A gearmotor turns a vehicle's wheel fork through this small gear. It meshes with a gear of 104 teeth, module 3, 20° pressure angle and 20 mm face, whose axis is 187.5 mm away, and sits on a 22 mm shaft with a 6 mm key. Taking the large gear's lower face as datum, a motor bracket ends 3 mm below and a plate begins 47 mm above. The shaft ends 36 mm above, and its key runs from 2 to 35 mm above. Peak steering torque at the large gear is 450 N m in both directions, with grease and shop dust around it. Sixty are needed each year.

The centre distance sets the tooth count: 2 × 187.5/3 − 104 = 21, above the 17 at which 20° teeth start to be undercut. The ratio is 4.95.

At the large gear's 156 mm pitch radius, 450 N m puts 2.9 kN on a tooth. The teeth are 22 mm wide and sit 1 mm higher than the gear's, so 19 mm mesh; the root stress is about 2900/(19 × 3 × 0.33) = 155 MPa. 42CrMo4 carries that with reserve for reversals. The teeth are hobbed, thinned by 0.15 mm for backlash.

A 45 mm hub lengthens the bore to 35 mm. It spreads the key's load, 91 N m at 11 mm radius or 8.3 kN, and gives room above the teeth for an M6 set screw that presses on the key. The keyway is broached right through. Total height stays well below the plate.

The part in CadQuery (millimetres):

```python
"""Steering pinion. It stands on z = 0, which is 1 mm above the large gear's lower face."""

import math
import cadquery as cq

LEAD_IN = 0.6
MODULE = 3
PINION_TEETH = 21
BACKLASH = 0.15
PINION_W = 22
PINION_BORE = 22
PINION_HUB_D, PINION_L, PINION_SCREW_Z = 45, 35, 28  # a set screw on the key holds it


def spur_teeth(teeth):
    """Involute teeth of 20 degrees, with the first one on +x."""
    pitch_r, angle = MODULE * teeth / 2, math.radians(20)
    base_r, tip_r, root_r = pitch_r * math.cos(angle), pitch_r + MODULE, pitch_r - 1.25 * MODULE
    involute = lambda a: math.tan(a) - a
    half = lambda r: (math.pi * MODULE / 2 - BACKLASH) / (2 * pitch_r) + involute(angle) - involute(math.acos(min(base_r / r, 1)))
    polar = lambda r, a: (r * math.cos(a), r * math.sin(a))
    neck = root_r + 0.35 * MODULE
    low = max(base_r, neck)
    mid = (low + tip_r) / 2
    step = 2 * math.pi / teeth
    foot = half(low) + 0.2 * MODULE / root_r
    profile = cq.Workplane("XY").moveTo(*polar(root_r, -foot))
    for k in range(teeth):
        a = k * step
        profile = profile.lineTo(*polar(neck, a - half(low)))
        if low > neck:
            profile = profile.lineTo(*polar(low, a - half(low)))
        profile = (
            profile.threePointArc(polar(mid, a - half(mid)), polar(tip_r, a - half(tip_r)))
            .threePointArc(polar(tip_r, a), polar(tip_r, a + half(tip_r)))
            .threePointArc(polar(mid, a + half(mid)), polar(low, a + half(low)))
        )
        if low > neck:
            profile = profile.lineTo(*polar(neck, a + half(low)))
        profile = profile.lineTo(*polar(root_r, a + foot)).threePointArc(
            polar(root_r, a + step / 2), polar(root_r, a + step - foot)
        )
    return profile.close()


KEY_W, KEY_TOP = 6, PINION_BORE / 2 + 2.8  # DIN 6885

hub = cq.Workplane("XY").circle(PINION_HUB_D / 2).extrude(PINION_L)
screw_hole = cq.Workplane("YZ", origin=(0, 0, PINION_SCREW_Z)).circle(6 / 2).extrude(PINION_HUB_D)
keyway = cq.Workplane("XY").box(KEY_TOP, KEY_W, PINION_L, centered=(False, True, False))
bore_mouth = cq.selectors.BoxSelector(
    (-PINION_BORE / 2 - 1, -PINION_BORE / 2 - 1, -1),
    (PINION_BORE / 2 + 1, PINION_BORE / 2 + 1, 1),
    boundingbox=True,
)

result = (
    spur_teeth(PINION_TEETH)
    .extrude(PINION_W)
    .union(hub)
    .cut(cq.Workplane("XY").circle(PINION_BORE / 2).extrude(PINION_L))
    .edges(bore_mouth)
    .chamfer(LEAD_IN)
    .cut(screw_hole)
    .cut(keyway)
)
```
